Turning a handwheel drives a height gauge's slider up its column. This part gives the wheel's pinion something to climb. Heights count from the column's foot.

- Lie in a groove 10.2 mm wide and 3 mm deep, open at both ends of the column's 438 mm rear face. Nothing may stand proud of that face below 430 mm, because the slider passes 0.7 mm behind it.
- Mesh with a pinion of module 0.5, 20 teeth, 20° and 9 mm width. Its axis lies 4.5 mm behind the column's face and travels from 66.8 to 386.3 mm.
- Bear 400 N along the teeth, from 60 N on the crank against a stop.
- The groove has M3 threads at 9 and 433 mm. The upper one takes a cap screw whose 5.5 mm head stops the slider.
- Height is read elsewhere, so slight backlash is allowed.
- Chips, dust and light oil are present. Make 4,000 a year.

Sixty newtons on the crank become 400 N on one small tooth: 400 / (9 × 0.5 × 0.32) = 280 MPa at the pinion's root, and less at the rack's, whose teeth are stouter. The rack is therefore 42CrMo4 bar, bought hardened and tempered to 30 HRC. It is sawn to length and toothed in that state, so no later heat treatment can bend the long strip. Blackening protects it under light oil.

It is 10 mm wide, 3 mm thick and 437.4 mm long, which leaves 0.1 mm on each side for glue. The tooth tips lie flush with the column's face, and the pitch line is 0.5 mm below.

Teeth run from about 59 to 401 mm, beyond the pinion's travel at both ends. The plain ends give the screws full thickness. The lower hole is countersunk, because the slider passes over it. The upper hole is plain, so that the cap screw's head stands up as the stop.

Each tooth gap is widened by 0.04 mm so that the pinion does not bind.

The model, in CadQuery:

```python
"""Rack, lying down: Y is the height above the column's foot, Z the depth from the column's rear face into the groove."""

from math import pi, radians, tan
import cadquery as cq

SEAT_H = 57
COL_T = 15
COL_L = 438
RACK_W = 10
RACK_T = 3
RACK_SCREWS = (9, 433)
RACK_HOLE = 3.4
MODULE, TEETH, PRESSURE, BACKLASH, RACK_GAPS = 0.5, 20, 20, 0.04, range(-73, 145)
STRIP_END = 0.3
SLIDER_H = 165.5
PITCH_R = MODULE * TEETH / 2
AXLE = (66, -(COL_T / 2 - MODULE + PITCH_R))

STRIP_Y = (STRIP_END, COL_L - STRIP_END)
MESH_Y = SLIDER_H + AXLE[0] - SEAT_H

flank = tan(radians(PRESSURE))
root, mouth = [(pi * MODULE / 2 + BACKLASH) / 2 + k * MODULE * flank for k in (-1.25, 1)]
gap = [(-mouth, 0), (-root, 2.25 * MODULE), (root, 2.25 * MODULE), (mouth, 0)]
teeth = [(MESH_Y + k * pi * MODULE + y, z) for k in RACK_GAPS for y, z in gap]
rack = (
    cq.Workplane("YZ")
    .polyline([(STRIP_Y[0], RACK_T), (STRIP_Y[0], 0), *teeth, (STRIP_Y[1], 0), (STRIP_Y[1], RACK_T)])
    .close()
    .extrude(RACK_W / 2, both=True)
    .copyWorkplane(cq.Workplane("YX"))
    .pushPoints([(RACK_SCREWS[0], 0)])
    .cskHole(RACK_HOLE, 2 * RACK_HOLE, 90)
    .copyWorkplane(cq.Workplane("YX"))
    .pushPoints([(RACK_SCREWS[1], 0)])
    .hole(RACK_HOLE)
)

result = rack
```
